We need 200,000 tyres a year for the driven wheels of a small indoor robot. The axle is 26 mm above the floor. The hub's rim is 14 mm wide, 44.8 mm across at the inner side and 45.1 at the outer. Ten slots, evenly spaced, are cut into the rim: 2.2 mm wide, 1.2 mm deep, open at the inner side and 11.5 mm long. Each wheel carries about 4 N, turns at 70 rpm and can be driven with 0.15 N m when it stalls. It has to grip smooth floors and catch the edge of a 5 mm door bar. The opening round it in the body is 17 mm wide and 55 mm long. Assembly is by hand, without glue.

Grip and hand assembly both ask for a soft, stretchy piece, and TPE gives that from an ordinary injection mould.

The tyre is drawn 51.1 mm across and 14 mm wide like the rim. Its bore is 43.8 to 44.1 mm, about 1 mm under the rim, so it stretches on by roughly 2% and stays there. The stretch pushes the crown out too, by about 0.9 mm, so on the rim the tyre measures 52 mm, twice the axle height. Moulded at 52 mm, it would swell to about 52.9 mm and hold the axle 0.45 mm too high. Friction alone might slip at stall, when 0.15 N m makes 6.7 N at the rim. Ten keys, 2 mm wide and 0.6 mm high, therefore drop into the hub's slots and share that force.

For the door bar, each side has 24 notches, 2.4 mm wide at the side wall and 1.2 mm deep. The two rows are staggered by half a pitch, so a lug edge comes round every 3.4 mm. The mould parts at the crown, where the rows meet, and each half frees its own notches.

The model, in CadQuery:

```python
"""Tyre. Staggered lugs; keys inside take the drive from the hub."""

import cadquery as cq

SIDES = (-1, 1)  # along Z, the axle: the wheel's inner side, its outer side
DRAFT = 1
RIB_DRAFT = 0.6
WHEEL_D = 52  # on the rim
SWELL = 0.9  # the rim stretches the outside by this much
TYRE_W = 14
RIM_D = 45
SPOKES = 10
LUGS = 24

half, r = TYRE_W / 2, (WHEEL_D - SWELL) / 2

tyre = (
    cq.Workplane("XZ")
    .polyline([
        (RIM_D / 2 - 0.6, -half),
        (r - 0.9, -half),
        (r - 0.1, -half + 1),
        (r, 0),
        (r - 0.1, half - 1),
        (r - 0.9, half),
        (RIM_D / 2 - 0.45, half),
    ])
    .close()
    .revolve(360, (0, 0, 0), (0, 1, 0))
)

tyre_keys = (
    cq.Workplane("XY", origin=(0, 0, -half))
    .polarArray(RIM_D / 2 - 0.2, 0, 360, SPOKES)
    .rect(2, 2)
    .extrude(TYRE_W - 2.7, taper=RIB_DRAFT)
)
tyre = tyre.union(tyre_keys)

for side in SIDES:
    pockets = (
        cq.Workplane("XY", origin=(0, 0, side * half))
        .polarArray(r, 360 * (0.5 + side / 4) / LUGS, 360, LUGS)
        .rect(2.6, 2.4)
        .extrude(-side * half, taper=DRAFT)
    )
    tyre = tyre.cut(pockets)

result = tyre
```
